The visible face of a panel instrument covers a red filter 80 mm square and hides it except where the digits shine through. From the centre (right, up), the digits fill 63.4 × 19 mm centred at (0, 12), three 3 mm lamps poke through at (-34, 24), (34, 24) and (19, -25), and a switch with a 12 mm barrel and a 15.5 mm flange passes at (-21, -25). The surrounding frame shows the middle 76 mm square, and its 4.8 mm screw bosses stand on an 83 mm square. Fingers touch it daily, indoors at 0 to 45 °C, and 500 are needed a year.

A grey polyester film, 0.25 mm thick and backed with adhesive, masks the filter and stands up to fingers.

It takes the filter's full 80 mm, so its edges disappear 2 mm behind the frame. A square corner would run into the screw bosses; cutting the corners by 3 mm leaves 1.8 mm clear.

The window is 64 × 20 mm, just larger than the digits. Lamp holes of 3.6 mm leave 0.3 mm round each lamp. The switch hole is 13 mm, which clears the barrel and stays hidden under the flange.

Between the window's corners and the two upper lamp holes only 1.4 mm of film remains. A steel-rule die wants about 3 mm there, so the sheet is laser cut.

CAD program (OpenSCAD, mm):

```openscad
// Overlay.

$fn = 96;

FACE = 80;
FACE_CORNER = 3;
FILM = 0.25;
FACE_PLAY = 0.4;
WINDOW = [64, 20];
WINDOW_R = 1;
WINDOW_Z = 12;
LAMP_HOLE = 3.6;
LAMPS = [
    [-34, 24],  // UR
    [34, 24],   // OR
    [19, -25],  // Power
];
SWITCH_HOLE = 12.2;
SWITCH_AT = [-21, -25];

// Round holes, to be cut from a sketch.
module holes(places, d) {
    for (at = places)
        translate(at) circle(d = d);
}

module front_holes() {
    holes(LAMPS, LAMP_HOLE);
    translate([0, WINDOW_Z])
        offset(r = WINDOW_R)
            square([WINDOW[0] - 2 * WINDOW_R, WINDOW[1] - 2 * WINDOW_R], center = true);
}

// Square face with chamfered corners.
module face() {
    hull() {
        square([FACE, FACE - 2 * FACE_CORNER], center = true);
        square([FACE - 2 * FACE_CORNER, FACE], center = true);
    }
}

linear_extrude(height = FILM)
    difference() {
        face();
        front_holes();
        holes([SWITCH_AT], SWITCH_HOLE + 2 * FACE_PLAY);
    }
```
